Needed: the closing floor of a small desktop robot's hexagonal base. Heights are from its own underside.
- It meets the housing at 3.5 mm, where the outline is 33.3 mm from the axis to the long faces (azimuths −90, 30, 150°) and 38.2 mm to the short ones. Long faces lean in 8°, short ones 15°; the housing's wall is 2 mm.
- M3 screws from below at radius 29 mm on the long faces, into 8 mm bosses that end at the joint.
- Two servos stand at each short face, 7.5 mm either side of its middle. Their lower tabs reach down to 3.1 mm just inside the wall, and the square nuts of their screws, behind the tabs, to 2.3 mm.
- Each servo's flat lead (3.6 × 1.2 mm) comes straight down 18.5 mm from the axis and turns outward, dipping to about 0.5 mm.
- Cooling air enters here.
- Six stick-on feet below carry 13 N in all.
- 100 a year.

The leads settle this floor. They dip to 0.5 mm, and any skin worth printing is thicker than that, so each lead gets its own well of 9 × 10 mm right through the floor. The six wells are also the air inlets.

Elsewhere the skin is 1.7 mm, printed flat in PLA with the underside on the bed. A lip 1.2 mm thick stands 1.4 mm above the joint and centres the floor in the housing with 0.25 mm of play. It is cut away at the short faces, where the servos' tabs come down below the joint, and at the three screw bosses.

The screws pass through 8 mm pads that fill the tray up to the joint, so tightening them presses pad on boss and doesn't bend the skin. The lower edge has a 1.2 mm chamfer.

CAD program (CadQuery, mm):

```python
"""Base floor."""

from math import cos, radians, sin, tan
import cadquery as cq

PAIRS = (-30, 90, 210)  # azimuths of the short faces, each with two servos
SIDES = (-90, 30, 150)  # azimuths of the long faces
SERVO_TILT = 15
SERVO_PITCH = 15
SHAFT_R, SHAFT_Z = 35.3, 14.5  # where a shaft leaves the wall
BASE_SEAM, BASE_TOP = 3.5, 41.5
BASE_SIDE, BASE_SIDE_SLOPE = 28, 8  # apothem of the long faces at the top
BASE_ROUND, BASE_WALL = 4.5, 2
FLOOR_CHAMFER, FLOOR_SKIN = 1.2, 1.7
SEAM_BREAK = 0.3
LIP_W, LIP_H, LIP_PLAY = 1.2, 1.4, 0.25  # locating lips
FLOOR_SCREW_R = 29
FLOOR_BOSS_D = 8
M3_CLEAR = 3.4
WELL, WELL_R = (9, 10), 22  # a well in the floor under each servo's lead, open to the air
SERVO_MID = 5.5
TAB_T = 2.5
TAB_SPAN = 32.2


def polar(radius, azimuth):
    return radius * cos(radians(azimuth)), radius * sin(radians(azimuth))


def corners(side, pair):
    """A hexagon with three long faces at the apothem side and three short ones at pair."""
    x = (pair - side / 2) / cos(radians(30))
    points = []
    for a in SIDES:
        c, s = polar(1, a + 90)
        points += [(c * px + s * side, s * px - c * side) for px in (-x, x)]
    return points


def base_corners(z, inset):
    side = BASE_SIDE + (BASE_TOP - z) * tan(radians(BASE_SIDE_SLOPE)) - inset / cos(radians(BASE_SIDE_SLOPE))
    pair = SHAFT_R + (SHAFT_Z - z) * tan(radians(SERVO_TILT)) - inset / cos(radians(SERVO_TILT))
    return corners(side, pair)


def base_skin(inset, z):
    """The tapered hexagonal body from z up, with its side edges rounded."""
    return (
        cq.Workplane("XY", origin=(0, 0, z))
        .polyline(base_corners(z, inset)).close()
        .workplane(offset=BASE_TOP - z)
        .polyline(base_corners(BASE_TOP, inset)).close()
        .loft(ruled=True)
        .edges("not #Z").fillet(BASE_ROUND - inset)
    )


def slab(inset, z, height):
    """The outline of the body at z, extruded straight down."""
    return base_skin(inset, z).faces("<Z").wires().toPending().extrude(-height, combine=False)


LEGS = [(azimuth, hand) for azimuth in PAIRS for hand in (-1, 1)]
SERVOS = [
    cq.Location((0, 0, 0), (0, 0, 1), a + 90)
    * cq.Location((hand * SERVO_PITCH / 2, -SHAFT_R, SHAFT_Z), (1, 0, 0), 90 - SERVO_TILT)
    for a, hand in LEGS
]
FLOOR_SCREWS = [polar(FLOOR_SCREW_R, a) for a in SIDES]


def make_base_floor():
    room = slab(BASE_WALL + LIP_PLAY, BASE_SEAM + LIP_H, LIP_H)
    tray = slab(BASE_WALL + LIP_PLAY + LIP_W, BASE_SEAM + LIP_H, BASE_SEAM + LIP_H - FLOOR_SKIN)
    floor = slab(SEAM_BREAK / 2, BASE_SEAM, BASE_SEAM).faces("<Z").edges().chamfer(FLOOR_CHAMFER)
    # the tray clears the servos' lower tabs, screws and nuts
    floor = floor.union(room).cut(tray)
    for servo in SERVOS:
        tab = cq.Plane(servo * cq.Location((0, SERVO_MID, -BASE_WALL - TAB_T / 2)))
        floor = floor.cut(cq.Workplane(tab).box(SERVO_PITCH + 4, TAB_SPAN + 0.8, TAB_T + 1.6))
    # each servo's lead turns in a well, which also lets cool air in
    well = cq.Workplane("XY").rect(*WELL).extrude(BASE_SEAM).edges("|Z").fillet(2)
    for a, hand in LEGS:
        floor = floor.cut(
            well.translate((hand * SERVO_PITCH / 2, -WELL_R, 0)).rotate((0, 0, 0), (0, 0, 1), a + 90)
        )
    bosses = (
        cq.Workplane("XY", origin=(0, 0, FLOOR_CHAMFER))
        .pushPoints(FLOOR_SCREWS)
        .circle(FLOOR_BOSS_D / 2)
        .extrude(BASE_SEAM - FLOOR_CHAMFER)
    )
    holes = cq.Workplane("XY").pushPoints(FLOOR_SCREWS).circle(M3_CLEAR / 2).extrude(BASE_SEAM)
    floor = floor.union(bosses).cut(holes)
    notch = (
        cq.Workplane("XY")
        .box(2 * FLOOR_BOSS_D, FLOOR_BOSS_D + 1, LIP_H, centered=(True, True, False))
        .translate((FLOOR_SCREW_R, 0, BASE_SEAM))
    )
    for a in SIDES:
        floor = floor.cut(notch.rotate((0, 0, 0), (0, 0, 1), a))
    return floor


result = make_base_floor()
```
